A serving robot's laser scanner looks out through a slot in the round front of its ABS skirt. This part is the slot's floor and its visible lower lip. Heights are from the ground; plan positions are from the robot's centre, y rearward.
- Skirt: 249 mm outside radius at 174 mm high, centred there at (0, -0.7); 4 mm wall. Its opening runs from 174 to 208 mm high and ends at y = -55 on both sides, with 3.5 mm corners.
- The scanner must see out from 182 mm upward.
- Scanner head: 50 mm across at (0, -200), rising through the floor from below. Leave at least 8 mm all round.
- A 4 mm back wall stands on the floor. Its centre line starts at (0, -158) and sweeps back 22.5° each way, with a 30 mm inside bend.
- Two blocks butt against the underside, 55° either side of the front.
- Wiped daily; white; 60 a year.

The floor fills the height between the opening's edge at 174 mm and the scanner's view at 182 mm, so it is 8 mm thick. It is routed from ABS sheet, which bonds to the skirt, and painted.

Its underside rests on the skirt's 4 mm cut edge. The outer edge follows the skirt's outside, so it shows as a lip. The top of that edge is rounded to 6 mm, which the 8 mm sheet allows, and a cloth runs over it.

A 76 mm hole, centred 4 mm ahead of the scanner, leaves 9 mm behind its head and 17 mm in front. Ahead of the hole 7.7 mm of material remains at the underside, but less than 2 mm at the rounded top.

The rear edge runs almost 5 mm behind the back wall's centre line, so the 4 mm wall stands fully on the floor. Ends that stopped at y = -58.5, where the opening's rounded corners begin, would leave a 3.5 mm gap on each side, through which a wet cloth can push water and crumbs into the body. So the ends run on to y = -55.2, with their lower corners rounded to 3.5 mm to suit the opening's, and adhesive fills the last 0.2 mm. From y = -62 the rear edge runs straight back, because on its 22.5° slope it would leave less than 1 mm of flat floor behind the rounded lip at the ends. The back wall's ends stop at y = -58.4, so above the floor the opening stays 3.4 mm open behind each of them. The back wall's designer is asked for a strip of ABS at each end, bonded in from the floor up to 208 mm: 3.4 mm wide and 8 mm deep from the skirt's outside. It stands 26 mm high on the flat floor, but is cut 32 mm high, so that its foot can be shaped to the rounded lip, which falls 6 mm. Its upper rear edge is rounded to 3.5 mm to suit the opening's corner. The floor's ends reach under these strips. Without them, water still gets in there.

The model, in build123d:

```python
"""Slot floor."""

import math
from build123d import *

REACH = 300  # from the middle to beyond the skirt
SKIRT_Z, BODY_STEP = 40, 75
BODY_ROWS = [(256, 0), (254, 0), (248, 0), (238, -9), (223, -23), (201, -37), (164, -56), (120, -73),
             (89, -77), (72, -71), (62, -60), (55, -50), (48, -38), (40, -27), (34, -16), (35, -17)]
SLOT_LOW = 174
SLOT_FLOOR = 182
SLOT_END = -55
SLOT_GAP = 0.2  # for adhesive, at each end of the floor
SLOT_CORNER = 3.5
SLOT_LIP = 6
SLOT_APEX = -158
SLOT_SWEEP = 22.5
SLOT_BEND = 30
SLOT_LAP = 5
SCANNER_WELL, SCANNER_WELL_Y = 76, -204


def row(z):
    """Radius and middle y of the body at a height: a cubic B-spline on BODY_ROWS."""
    k = min(max(int((z - SKIRT_Z) // BODY_STEP), 0), len(BODY_ROWS) - 2)
    t = (z - SKIRT_Z) / BODY_STEP - k
    ends = [tuple(2 * a - b for a, b in zip(*pair)) for pair in (BODY_ROWS[:2], BODY_ROWS[:-3:-1])]
    near = [ends[0], *BODY_ROWS, ends[1]][k:k + 4]
    shares = ((1 - t) ** 3, 3 * t ** 3 - 6 * t * t + 4, -3 * t ** 3 + 3 * t * t + 3 * t + 1, t ** 3)
    return [sum(s * r[i] for s, r in zip(shares, near)) / 6 for i in (0, 1)]


def slot_plan(radius, y):
    """What lies inside a circle and ahead of the slot's back wall."""
    rear, end = SLOT_APEX + SLOT_LAP, SLOT_END - 2 * SLOT_CORNER  # from here the rear edge runs straight back
    corner = (end - rear) / math.tan(math.radians(SLOT_SWEEP))
    with BuildSketch() as plan:
        with Locations((0, y)):
            Circle(radius)
        Polygon((0, rear), (-corner, end), (-corner, SLOT_END), (-REACH, SLOT_END), (-REACH, -REACH),
                (REACH, -REACH), (REACH, SLOT_END), (corner, SLOT_END), (corner, end), align=None, mode=Mode.INTERSECT)
        fillet([v for v in plan.vertices() if abs(v.Y - end) < 0.01], SLOT_CORNER)  # room for the router
        fillet(plan.vertices().sort_by_distance((0, rear, 0))[0], SLOT_BEND)
    return plan.sketch


def slot_outline():
    """The lower part of the skirt's opening, seen from the side, less the gap at its end."""
    with BuildSketch(Plane.YZ) as outline:
        with Locations((SLOT_END - SLOT_GAP, SLOT_LOW)):
            RectangleRounded(REACH, REACH, SLOT_CORNER, align=(Align.MAX, Align.MIN))
    return outline.sketch


with BuildPart() as floor:
    # 1 too deep, until the opening's outline trims underside and ends
    extrude(Pos(0, 0, SLOT_LOW - 1) * slot_plan(*row(SLOT_LOW)), amount=SLOT_FLOOR - SLOT_LOW + 1, dir=(0, 0, 1))
    fillet(floor.edges().group_by(Axis.Z)[-1].sort_by(SortBy.LENGTH)[-1], SLOT_LIP)
    extrude(slot_outline(), amount=REACH, both=True, mode=Mode.INTERSECT)
    with Locations((0, SCANNER_WELL_Y, SLOT_FLOOR)):
        Hole(SCANNER_WELL / 2)

result = floor.part
```
